The button switches a toy drone on and off through the top of its body. It has to pass a finger's push down to a switch on a circuit board.

Datum: x right, y to the nose, z up, in mm.

- Opening in the shell: a 9 mm circle at (0, 0), with a slot 3.8 wide running back to y -6.3.
- The shell is about 0.95 thick here. Its outside is at z 49.7 at y 0 and falls 0.13 per mm toward the tail.
- Anchor: a peg 1.6 across at (0, -16), pointing down from a shoulder at z 45.9 to z 43.9.
- Switch: plunger top at (0, 2), z 39.8; travel 0.25; force 1.6 N.
- Leave 0.5 of play above the switch.
- A child presses it with about 2 N, finds it by touch, and it returns by itself.
- 200,000 a year.

One ABS moulding does the work of button, spring and push rod. The 8.4 mm disc lies flush in the opening with 0.3 mm all round, and a ring and bar 0.2 mm proud let a finger find it.

From the disc a tail 3.1 wide and about 1 mm thick runs back under the shell to an eye on the peg. The eye's bore is 1.7 on the 1.6 peg, which leaves room for cement. The disc must sink 0.5 + 0.25 = 0.75 mm. The tail bends over about 8 mm, and with the push 16 mm from its root that takes about 0.4 N. With the switch's 1.6 N the finger feels about 2 N, and the root sees roughly 12 MPa, which ABS bears for years.

A 2 mm stem hangs from the disc at y 2, over the plunger, and ends at z 40.3. It thickens upward, so it draws from the mould.

The disc's neck ends at y -6, and the riser that joins it to the tail ends flush with it. With its rear face only 0.1 further forward, the riser would leave a groove 0.1 deep and 0.2 high between neck and tail that neither half of the mould can reach.

CAD program (CadQuery, mm):

```python
"""Power button. A disc flush with the back, on a springy tail; its stem reaches down to the switch."""

import cadquery as cq

WALL = 1.1
DRAFT = 1
BUTTON_D = 8.4
BUTTON_NECK = (3.2, -6)
BUTTON_TOP = 49.7
BUTTON_SLOPE = 0.13
BUTTON_STEM_D, BUTTON_ANCHOR, BUTTON_SEAT, BUTTON_PEG_D = 2, (0, -16), 45.9, 1.6
BUTTON_PLAY = 0.5
BOARD_THICK = 0.8
BOARD_AT = (0, -16, 29.5)
SWITCH_AT = (0, 18)
SWITCH_HEIGHT = 9.5


def across(profile, half=60):
    """A side profile drawn out to both sides."""
    return cq.Workplane("YZ").polyline(profile).close().extrude(half, both=True)


def keyhole():
    """The power button's outline, drawn upward through the back."""
    width, neck = BUTTON_NECK
    plane = cq.Workplane("XY", origin=(0, 0, 44))
    return plane.circle(BUTTON_D / 2).extrude(10).union(plane.center(0, neck / 2).rect(width, -neck).extrude(10))


def button_slab(top, bottom):
    """What lies between two depths under the back's slope at the button."""
    return across([(y, BUTTON_TOP - depth + y * BUTTON_SLOPE) for y, depth in ((-20, top), (-20, bottom), (10, bottom), (10, top))])


(width, neck), (_, anchor) = BUTTON_NECK, BUTTON_ANCHOR
level = BUTTON_TOP + neck * BUTTON_SLOPE - WALL - 0.1
button = keyhole().intersect(button_slab(0, WALL))

# Raised ring and bar for the fingertip
plane = cq.Workplane("XY", origin=(0, 0, 44))
gap = plane.moveTo(0, 0).polarLine(5, 55).polarLineTo(5, 125).close().extrude(10)
ring = plane.circle(2.8).circle(2.2).extrude(10).cut(gap)
bar = plane.center(0, 1.5).rect(0.6, 3.4).extrude(10)
for shape in (ring, bar):
    button = button.union(shape.intersect(button_slab(-0.2, 0.1)))

# Tail; its riser ends flush with the neck, so that no undercut is left between them
tail = across([(anchor + 1.5, BUTTON_SEAT), (anchor + 1.5, BUTTON_SEAT - 1), (anchor + 2.5, BUTTON_SEAT - 1), (neck + 1.4, level - 0.9), (neck + 1.5, level + 0.8),
               (neck, level + 0.6), (neck, level - 0.1), (anchor + 2.5, BUTTON_SEAT)], width / 2 - 0.05)
eye = cq.Workplane("XY", origin=(*BUTTON_ANCHOR, BUTTON_SEAT)).circle(4.2 / 2).circle((BUTTON_PEG_D + 0.1) / 2).extrude(-1.6)

stem_end = BOARD_AT[2] + BOARD_THICK + SWITCH_HEIGHT + BUTTON_PLAY
stem = (
    cq.Workplane("XY", origin=(0, BOARD_AT[1] + SWITCH_AT[1], stem_end))
    .circle(BUTTON_STEM_D / 2)
    .extrude(BUTTON_TOP - 0.4 - stem_end, taper=-DRAFT / 2)
)

result = button.union(tail).union(eye).union(stem)
```
